This foot joins a tilting phone arm to a 1/4-20 stud, and 30,000 are made a year. It stands on a locking wheel 29 mm across, centred on the stud. From its underside on the stud's axis, the stud rises 5 mm, a finger-turned nut 22.4 across and 5 thick lies at z 6 with a 9.6 mm bush down to z 0.5, entering from the front (+y) before a separate block shuts it in, and the tilt axis runs along x at z 26.5. Four arm fingers of 9.5 mm radius sit there at x ±1.55 (1.4 thick) and ±5.0 (2.1 thick), squeezed with 250 N by an M5 bolt from −x, whose knob washer seats at x −9, into a hexagon nut 8 across flats and 4.7 thick ending at x 12.3; the hinge must hold 0.72 N m, swing 90° each way and take 20 N sideways, 72 mm above the axis.

Grip comes from the number of faces. Five fingers here, three of 1.54 mm and two outer ones of 2.87, enclose the arm's four and make eight. Each touches only on a flat land 7.5 mm across: 8 × 0.2 × 250 N × 3.2 mm = 1.28 N m, if the whole pull reached every face. But closing the 0.08 mm of play at each face bends the outer fingers by 0.32 mm, at about 130 N/mm, and the inner ones a little. That takes about 50 N and leaves 8 × 0.2 × 200 N × 3.2 mm = 1.02 N m, still above the 0.72 needed. The drafted rest of each finger lies behind the land, so the grip stays the same at every tilt.

I mould it in PC-ABS, tough enough for fingers that bend each time the knob is tightened. The mould parts through the fingers' middle, with one slide for the sole and one for the bolt hole and nut pocket. The hexagon pocket, 7.91 mm across flats, holds a full-size nut by a light press. But M5 nuts run from 7.78 to 8.00 mm, and the press alone leaves one below 7.91 loose, by up to 0.13 mm, so that it can drop out when the knob is off. So each nut is also fixed with a drop of epoxy on its flats, clear of the thread. The drop goes into the outer 1.8 mm of the pocket, which is 8.2 mm across flats at its mouth and leaves 0.1 to 0.2 mm at each flat. It must cure before the bolt goes in, and the nut is then there for good.

The body is 36 × 19 × 14.5 mm, long in the direction of the sideways knock, though on the 29 mm wheel its sole bears only to about 11.5 mm either side of the stud. The finger nut stands 1.7 mm out of a rear window, enough to turn it, and rides on two level rails.

The model, in CadQuery:

```python
"""Hinge foot."""

from math import cos, radians, tan
import cadquery as cq

WALL = 2.0
RIB = 1.2
FINE_DRAFT = 0.6  # degrees, on ribs, bores and hinge fingers
PRESS = 0.09  # the nut's pocket is so much smaller than a nut 8.0 across flats
SEAT_LAND = 2.9  # the length of a seat that has no draft
BUSH_D = 9.6
BUSH_RUN = BUSH_D + 0.3
WHEEL_Z = 75.0
WHEEL_T = 4.0
FOOT_Z = WHEEL_Z + WHEEL_T
FOOT_L, FOOT_W, FOOT_H, FOOT_CORNER, FOOT_EDGE = 36.0, 19.0, 14.5, 5.5, 0.6
SLOT_Z, SLOT_W, SLOT_H = 6.0, 15.4, 5.5  # the window of the thumb nut
THUMB_D = 22.4
TILT_Z, KNUCKLE_R, KNUCKLE_W = 105.5, FOOT_W / 2, 18.0
FINGERS = [(1.55, 1.4), (5.0, 2.1)]  # x and thickness of the arm's fingers, each mirrored
FINGER_EDGE = 0.4
FINGER_PLAY, LAND_D, LAND_RISE = 0.08, 7.5, 0.06  # at each face
BOLT_AF = 8.0
BOLT_HOLE = 5.2
NUT_BOSS_X, NUT_T = 12.3, 4.7
TILT_RANGE = [-106, 101]  # from stop to stop


def lean(height, angle=FINE_DRAFT):
    return height * tan(radians(angle))


def knuckle(axis_z, root_z):
    """Side view of the fingers: round about the axis, square toward their root."""
    return (
        cq.Workplane("YZ")
        .moveTo(KNUCKLE_R, root_z - 1)
        .lineTo(KNUCKLE_R, axis_z)
        .threePointArc((0, axis_z + KNUCKLE_R), (-KNUCKLE_R, axis_z))
        .lineTo(-KNUCKLE_R, root_z - 1)
        .close()
        .extrude(KNUCKLE_W, both=True)
    )


def finger(x0, x1, axis_z, root_z):
    """Only its two round lands grip. They are flat and square to the bolt, so the grip is the same at every tilt; the drafted rest lies behind them."""
    top = axis_z + KNUCKLE_R + 1
    land = cq.Workplane("YZ", origin=(x0, 0, axis_z)).circle(LAND_D / 2).extrude(x1 - x0)
    return (
        cq.Workplane("XZ")
        .moveTo((x0 + x1) / 2, (root_z + top) / 2)
        .rect(x1 - x0 - 2 * LAND_RISE, top - root_z)
        .extrude(KNUCKLE_R + 1, taper=FINE_DRAFT)
        .intersect(knuckle(axis_z, root_z))
        .edges("not |X")
        .filter(lambda e: e.Center().z > root_z + 0.2 and e.Center().y < -0.1)
        .fillet(FINGER_EDGE)
        .mirror("XZ", union=True)
        .union(land)
    )


def thumb_pocket():
    # The thumb nut shows in the rear window, and goes in by a full-width mouth in front
    r, y = THUMB_D / 2 + 0.4, FOOT_W / 2 + 2
    plan = (
        cq.Workplane("XY", origin=(0, 0, SLOT_Z - 1))
        .circle(r)
        .extrude(SLOT_H + 2)
        .polyline([(r, 0), (r + 0.2, y), (-r - 0.2, y), (-r, 0)])
        .close()
        .extrude(SLOT_H + 2)
        .moveTo(0, -y / 2)
        .rect(SLOT_W, y)
        .extrude(SLOT_H + 2)
    )
    floor, ceiling = SLOT_Z - 0.1, SLOT_Z + SLOT_H  # at the rear face
    side_view = (
        cq.Workplane("YZ")
        .polyline([
            (-y - 1, floor + lean(3)),
            (y + 1, floor - lean(FOOT_W + 3)),
            (y + 1, ceiling + lean(FOOT_W + 3)),
            (-y - 1, ceiling - lean(3)),
        ])
        .close()
        .extrude(FOOT_L, both=True)
    )
    rails = (  # two level rails bear the nut
        cq.Workplane("XY", origin=(0, -y, SLOT_Z - 1))
        .pushPoints([(side * (BUSH_D / 2 + 1.5), 0) for side in (1, -1)])
        .box(RIB, y + 3, 1, centered=(True, False, False))
    )
    return plan.intersect(side_view).cut(rails)


def foot_pockets():
    # Either side of the thumb nut, open to the sole
    x, y = FOOT_L / 2 - 2.2, FOOT_W / 2 - 2.1
    base = (0, 0, SLOT_Z - WALL)
    rear = (
        cq.Workplane("XY", origin=base)
        .moveTo(10.6, -y)
        .lineTo(x - 3.7, -y)
        .tangentArcPoint((3.7, 3.7))
        .lineTo(x, 0)
        .lineTo(13.3 + (13.3 - 10.6) / (y - 1), 0)
        .close()
        .extrude(FOOT_H - SLOT_Z, taper=FINE_DRAFT)
    )
    front = (
        cq.Workplane("XY", origin=base)
        .moveTo(13.3, -3)
        .lineTo(x, -3)
        .lineTo(x, 5.4 - 2)
        .tangentArcPoint((-2, 2))
        .lineTo(13.3, 5.4)
        .close()
        .extrude(FOOT_H - SLOT_Z, taper=FINE_DRAFT)
    )
    return rear.union(front).mirror("YZ", union=True)


def u_shape(z, r, y):
    """Round about the origin, and straight from there to y."""
    return (
        cq.Workplane("XY", origin=(0, 0, z))
        .moveTo(r, 0)
        .lineTo(r, y)
        .lineTo(-r, y)
        .lineTo(-r, 0)
        .threePointArc((0, -r), (r, 0))
        .close()
    )


BUSH_WAY = BUSH_RUN / 2 + lean(SLOT_Z)

axis, boss, y, root = TILT_Z - FOOT_Z, NUT_BOSS_X - KNUCKLE_W / 2 + 0.5, FOOT_W / 2, FOOT_H - 1
slots = [x + side * (thick / 2 + FINGER_PLAY) for x, thick in FINGERS for side in (-1, 1)]
faces = sorted(side * x for x in (*slots, KNUCKLE_W / 2) for side in (1, -1))

part = (
    cq.Workplane("XZ")
    .moveTo(0, (FOOT_H - 1) / 2)
    .rect(FOOT_L, FOOT_H + 1)
    .extrude(y, taper=FINE_DRAFT)
    .intersect(cq.Workplane("XY").box(2 * FOOT_L, 2 * FOOT_W, 2 * FOOT_H, centered=(True, True, False)))
    .edges("|Z and <Y")
    .fillet(FOOT_CORNER)
    .edges()
    .filter(lambda e: e.Center().z > root and e.Center().y < -0.1)
    .fillet(FOOT_EDGE)
    .mirror("XZ", union=True)
)

# The slots' floor falls to the front, where it stops the arm
sill = (
    cq.Workplane("YZ")
    .polyline([
        (-y, root),
        (y, root),
        (y, axis - KNUCKLE_R * tan(radians(-TILT_RANGE[0] / 2))),
        (0, FOOT_H + 0.4),
        (-y, FOOT_H + 0.3),
    ])
    .close()
    .extrude(slots[-1] + 1, both=True)
)
part = part.cut(
    cq.Workplane("XY", origin=(0, 0, root)).box(2 * (slots[-1] + 1), FOOT_W, 2, centered=(True, True, False))
).union(sill)

for x0, x1 in zip(faces[::2], faces[1::2]):
    part = part.union(finger(x0, x1, axis, root))

blend = (
    cq.Workplane("XZ")
    .moveTo(KNUCKLE_W / 2 + 3, root)
    .lineTo(KNUCKLE_W / 2 + 3, FOOT_H - 0.05)
    .lineTo(KNUCKLE_W / 2 - 0.1 + 2.5, FOOT_H - 0.05)
    .tangentArcPoint((-2.5, 2.5))
    .lineTo(KNUCKLE_W / 2 - 0.1, FOOT_H + 3)
    .lineTo(KNUCKLE_W / 2 - 1, FOOT_H + 3)
    .lineTo(KNUCKLE_W / 2 - 1, root)
    .close()
    .extrude(y - FOOT_EDGE, taper=FINE_DRAFT)
    .mirror("XZ", union=True)
)
part = part.union(blend).union(blend.mirror("YZ"))

# boss of the hinge nut
nut_boss = (
    cq.Workplane("XY", origin=(KNUCKLE_W / 2 - 0.5, 0, axis))
    .polyline([(0, 0), (boss, 0), (boss, 5.8), (1.8, 7.6), (0, 8.6)])
    .close()
    .revolve(360, (0, 0, 0), (1, 0, 0))
    .edges(cq.selectors.RadiusNthSelector(1))
    .fillet(2)
    .edges("%CIRCLE and >X")
    .fillet(0.5)
)
part = part.union(nut_boss)

mouth = (NUT_BOSS_X, 0, axis)
seat = cq.Workplane("YZ", origin=mouth).polygon(6, (BOLT_AF - PRESS) / cos(radians(30))).extrude(-NUT_T)
# lead-in, and room for the epoxy that keeps a small nut in
lead_in = (
    cq.Workplane("YZ", origin=mouth)
    .polygon(6, (BOLT_AF + 0.2) / cos(radians(30)))
    .extrude(SEAT_LAND - NUT_T, taper=FINE_DRAFT)
)
bolt_hole = cq.Workplane("YZ", origin=(0, 0, axis)).circle(BOLT_HOLE / 2).extrude(FOOT_L / 2, both=True)
part = part.cut(seat).cut(lead_in).cut(bolt_hole).cut(thumb_pocket())

# the cored sole, with a walled slot by which the thumb nut's bush goes in from the front
core = (
    cq.Workplane("XY")
    .placeSketch(cq.Sketch().rect(FOOT_L - 2 * 1.9, FOOT_W - 2 * 1.7).vertices().fillet(3.7).reset())
    .extrude(SLOT_Z - WALL, taper=FINE_DRAFT)
)
part = (
    part.cut(core)
    .cut(foot_pockets())
    .union(u_shape(SLOT_Z - WALL, BUSH_WAY + 1.6, FOOT_W / 2 - 1).extrude(WALL - SLOT_Z, taper=FINE_DRAFT))
    .cut(u_shape(0, BUSH_WAY, FOOT_W).extrude(SLOT_Z, taper=FINE_DRAFT))
)

result = part
```
